Growers rinse and empty a drone's spray tank through a neck in its floor, and need a closure that they can open with gloves on.

Take the neck's mouth as the datum. The neck points down and has an outside thread: 36 mm across, right-handed, 5 mm pitch, 1.6 mm deep, 2.3 mm wide at half depth with 15° flanks, one and a half turns, starting 10.8 mm back from the mouth and running towards it. It is free for 28 mm back from the mouth. A strainer's rim, 26.2 mm across, stands 1 mm out of the mouth.

A flat rubber seal, 33.5 × 27 × 2 mm, goes between neck and closure and wants 0.4 mm of squeeze. It must stay in the closure when that comes off.

The tank stands on feet that end 10 mm below the mouth. The liquid's head is about 0.33 m, so some 3 N push on the closure. Pesticides with solvents; 1,500 a year.

This is a screw cap in PP, which resists the chemicals and is tough enough to be dropped. It is 19 mm high and covers 14.9 mm of the neck, so only 4.1 mm stands out below the mouth, well inside the feet's 10 mm.

It is moulded with a plain bore, and the thread is turned afterwards. At this volume that is simpler than a mould with an unscrewing core. The thread has 0.2 mm of radial play and runs out in a relief 4 mm wide, which gives the tool room to stop.

The crown is 2.5 mm thick and the wall outside the thread 2 mm, ample for 3 N of liquid and the pull of the seal. Above the relief the bore is about 33.2 mm, a little smaller than the seal, so the seal stays in the cap. The strainer's rim lies inside the seal's hole and clears the crown by 0.6 mm. Twelve ribs, out to 43 mm, give a gloved hand its grip.

The part in build123d (millimetres):

```python
"""Drain cap."""

import math
from build123d import *

THREAD_FLANK = 15
NECK_THREAD = 90  # the tank's filler, not this neck
DRAIN_THREAD = 36
DRAIN_D = 43
DRAIN_H = 19
CAP_WALL, SEAL_T, SEAL_SQUEEZE = 2.5, 2, 0.4
CAP_PITCH = 5
CAP_THREAD_FROM = -11.2  # from the neck's mouth, where its thread would cross +x; it starts 30 degrees further on, at -10.8
CAP_THREADS = {NECK_THREAD: (1.8, 0.3), DRAIN_THREAD: (1.6, 0.2)}  # depth and radial play
CAP_RELIEF = 4


def tan(degrees):
    return math.tan(math.radians(degrees))


def outline(points, plane=Plane.XY, radius=0):
    """A polygon on a plane, facing along its normal."""
    area = sum(a[0] * b[1] - b[0] * a[1] for a, b in zip(points, [*points[1:], points[0]]))
    with BuildSketch(plane) as shape:
        Polygon(*(points if area > 0 else points[::-1]), align=None)
        if radius:
            fillet(shape.vertices(), radius)
    return shape.sketch


def turn(profile, plane=Plane.XZ, mode=Mode.ADD, arc=360):
    """Revolves (radius, height) points about the plane's upright axis."""
    revolve(outline(profile, plane), Axis(plane.origin, plane.y_dir), arc, mode=mode)


def helical(frame, radii, width, pitch, start, turns, mode=Mode.ADD):
    """A right-handed trapezoidal ridge or groove about the frame's z; radii: its wide side, its middle, where width is taken, and its narrow side."""
    wide, middle, narrow = radii
    flank = [(r, width / 2 + way * abs(r - middle) * tan(THREAD_FLANK)) for r, way in ((wide, 1), (narrow, -1))]
    section = outline([*flank, *((r, -z) for r, z in reversed(flank))], Plane.XZ)
    half_turn = Solid.sweep(section.face(), Edge.make_helix(pitch, pitch / 2, middle), is_frenet=True)
    for k in range(round(2 * turns)):
        add(frame * Pos(0, 0, start + k * pitch / 2) * Rot(0, 0, 180 * k) * half_turn, mode=mode)


def inside_thread(d, depth, play, pitch, start, relief):
    """The groove of an inside thread, which runs out in a relief; start: where it lies at +x, before the mouth."""
    root = d / 2 + play
    turn(rectangle((root - depth - 1, root + 0.1), relief), mode=Mode.SUBTRACT)
    with BuildPart(mode=Mode.PRIVATE) as groove:
        helical(Pos(), (root - depth - 0.5, (d - depth) / 2, root), pitch / 2 + play, pitch, start, math.ceil(2 * (relief[1] - start) / pitch) / 2)
        split(bisect_by=Plane.XY.offset(relief[0] + 1), keep=Keep.BOTTOM)
    add(groove.part, mode=Mode.SUBTRACT)


def moved_out(plan, shifts):
    """The corners of a polygon whose sides are moved outwards, each by its own amount."""
    sides = list(zip(plan, [*plan[1:], plan[0]]))
    hand = math.copysign(1, sum(a[0] * b[1] - b[0] * a[1] for a, b in sides))
    lines = []
    for (a, b), shift in zip(sides, shifts):
        nx, ny = hand * (b[1] - a[1]) / math.dist(a, b), hand * (a[0] - b[0]) / math.dist(a, b)
        lines.append((nx, ny, nx * a[0] + ny * a[1] + shift))
    return [((c * q - r * b) / (a * q - p * b), (a * r - p * c) / (a * q - p * b)) for (a, b, c), (p, q, r) in zip([lines[-1], *lines], lines)]


def stacked(levels, plane=Plane.XY):
    """A solid with flat sides through (height, polygon) levels."""
    rings = [[plane.from_local_coords((x, y, z)) for x, y in ring] for z, ring in levels]
    loops = [rings[0], rings[-1]] + [[a[k - 1], a[k], b[k], b[k - 1]] for a, b in zip(rings, rings[1:]) for k in range(len(a))]
    return Solid(Shell([Face(Wire.make_polygon(loop)) for loop in loops])).fix().clean()


def drafted(plan, heights, draft, plane=Plane.XY, widest=None):
    """A polygon drawn through heights, its sides leaning in from the widest one (the first, if none is named)."""
    widest = heights[0] if widest is None else widest
    return stacked([(z, moved_out(plan, [-abs(z - widest) * tan(draft)] * len(plan))) for z in heights], plane)


def rectangle(x, y):
    return [(x[0], y[0]), (x[1], y[0]), (x[1], y[1]), (x[0], y[1])]


def cap_seat(height):
    """How far a cap's rim comes down over the neck's mouth."""
    return height - CAP_WALL - SEAL_T + SEAL_SQUEEZE


def cap_thread(height, thread):
    """Its groove lies so that the upper flank of the cap's ridge bears under the neck's."""
    depth, play = CAP_THREADS[thread]
    seat = height - CAP_WALL - SEAL_T
    start = cap_seat(height) + CAP_THREAD_FROM + play - 0.05
    return thread, depth, play, CAP_PITCH, start % CAP_PITCH - 2 * CAP_PITCH, (seat - CAP_RELIEF, seat)


def cap_bore(thread):
    depth, play = CAP_THREADS[thread]
    return thread - 2 * depth + 2 * play


def screw_cap(outside, height, thread, ribs, rib_width, threaded):
    """A ribbed cap, crown up, with its rim on z = 0."""
    inside, skirt = cap_bore(thread) / 2, thread / 2 + CAP_THREADS[thread][1] + CAP_WALL - 0.5
    turn([(inside + 1.2, 0), (skirt + 0.4, 0), (skirt, height - 1.5), (skirt - 1.5, height), (0, height), (0, height - CAP_WALL), (inside, height - CAP_WALL), (inside + 0.16, 1)])
    with PolarLocations(0, ribs):
        add(drafted(rectangle((skirt - 1.2, outside / 2), (-rib_width / 2, rib_width / 2)), (0, height - 2), 1))
    if threaded:
        inside_thread(*cap_thread(height, thread))


threaded = True

with BuildPart() as cap:
    screw_cap(DRAIN_D, DRAIN_H, DRAIN_THREAD, 12, 4, threaded)

result = cap.part
```
